Conductor from an upright circuit board to the earth cable of a car, 200 A.
- Datum: the axis of the M8 cable stud, and the flat top face on which the cable's lug (20 mm wide) lies. "Forward" is towards the board.
- The stud has a knurl for a 9 mm hole and a 120° countersunk head, 13 mm wide, which must not stand out underneath.
- The board stands 46.5 forward, on two M5 press-in studs 12 right, 24 and 50 below the top face.
- A resistor strip, 11 x 1.4 mm with a 3.4 mm hole, is welded on the top face at 36.8 forward, 10.5 right.
- Keep 15 mm clear round the battery post's axis, 10 behind and 24.5 right. Another conductor's edge is 29 right.
- A plastic collar grips the flat part from 25 mm forward.
- The nut takes 16 N m; the cable pulls down with 100 N.
- 200,000 a year, in air of up to 105 °C.

Nothing here is brazed, so half-hard ETP copper keeps its strength and costs less than an alloy. At 20 x 4 mm the full section carries 2.5 A/mm².

The upright leg must meet the board 15 mm right of the stud. The flat leg therefore runs straight through the collar and then slants out to a round end about the stud. Its edge passes 16 mm from the post's axis. Behind the collar the nut's torque acts on edge, 16,000 / 267 = 60 MPa, and the cable's pull adds 100 x 25 / 53 = 47 MPa.

The slant wastes strip, so the blanks are nested side by side in the progressive die. The bend has an inside radius of 4 mm. The stud's hole is reamed to 9 mm for an even grip on the knurl, and countersunk to 14 mm so that the head lies flush. A half-sheared pip, 3.2 mm across, locates the resistor.

CAD program (CadQuery, mm):

```python
"""Cable bar.

x runs down, y to the left and z forward. The brief's datum, where the stud's axis meets the top face, is at (19, 84, -35).
"""

import math

import cadquery as cq

WALL = 2
WIDTH = 90
MID = WIDTH / 2
LOW_Z = 17.5
BAR_T = 4
BAR_W = 20
BAR_GAP = 4
BEND_R = 4
BAR_X0 = 19
BAR_X1 = 82
CABLE_KNEE_Z = -12
BAR_TOP = LOW_Z - WALL
BAR_Z = BAR_TOP - BAR_T
BEND_X, BEND_Z = BAR_X0 + BAR_T + BEND_R, BAR_Z - BEND_R
CABLE_Y = MID + BAR_W + BAR_GAP
STRIP_T = 1.4
STRIP_Z = 1.8
CABLE_PIP_Y = 73.5
PIP_D = 3.2
BOARD_STUD_D = 5
BOARD_STUD_XS = (43, 69)
BOARD_STUD_OFFSET = 3
CABLE_STUDS = [(x, CABLE_Y + BOARD_STUD_OFFSET) for x in BOARD_STUD_XS]
STUD_Y = 84
STUD_Z = -35
STUD_HOLE = 9
SINK_D, SINK_ANGLE = 14, 120  # the stud's head lies flush with the bar's underside


def bent_bar(y, knee_z, studs):
    """A bar with a short leg back to the knee, and holes for the board's studs."""
    return (
        cq.Workplane("XZ", origin=(0, y, 0))
        .moveTo(BAR_X1, BAR_TOP)
        .lineTo(BEND_X, BAR_TOP)
        .tangentArcPoint((BAR_X0, BEND_Z), relative=False)
        .lineTo(BAR_X0, knee_z)
        .lineTo(BAR_X0 + BAR_T, knee_z)
        .lineTo(BAR_X0 + BAR_T, BEND_Z)
        .tangentArcPoint((BEND_X, BAR_Z), relative=False)
        .lineTo(BAR_X1, BAR_Z)
        .close()
        .extrude(BAR_W / 2, both=True)
        .copyWorkplane(cq.Workplane("XY", origin=(0, 0, BAR_TOP)))
        .pushPoints(studs)
        .hole(BOARD_STUD_D)
    )


def cable_leg():
    """The rear part of the cable bar's short leg, which slants out to the stud."""
    dy, dz = STUD_Y - CABLE_Y, STUD_Z - CABLE_KNEE_Z
    return (
        cq.Workplane("YZ", origin=(BAR_X0, 0, 0))
        .center((CABLE_Y + STUD_Y) / 2, (CABLE_KNEE_Z + STUD_Z) / 2)
        .slot2D(math.hypot(dy, dz) + BAR_W, BAR_W, math.degrees(math.atan2(dz, dy)))
        .extrude(BAR_T)
    )


def pip(x):
    """A half-sheared pip that locates a resistor strip."""
    return cq.Workplane("YZ", origin=(x, CABLE_PIP_Y, STRIP_Z)).circle(PIP_D / 2).extrude(-STRIP_T)


result = (
    bent_bar(CABLE_Y, CABLE_KNEE_Z, CABLE_STUDS)
    .union(cable_leg())
    .union(pip(BAR_X0))
    .cut(pip(BAR_X0 + BAR_T))
    .copyWorkplane(cq.Workplane("YZ", origin=(BAR_X0 + BAR_T, 0, 0)))
    .pushPoints([(STUD_Y, STUD_Z)])
    .cskHole(STUD_HOLE, SINK_D, SINK_ANGLE)
)
```
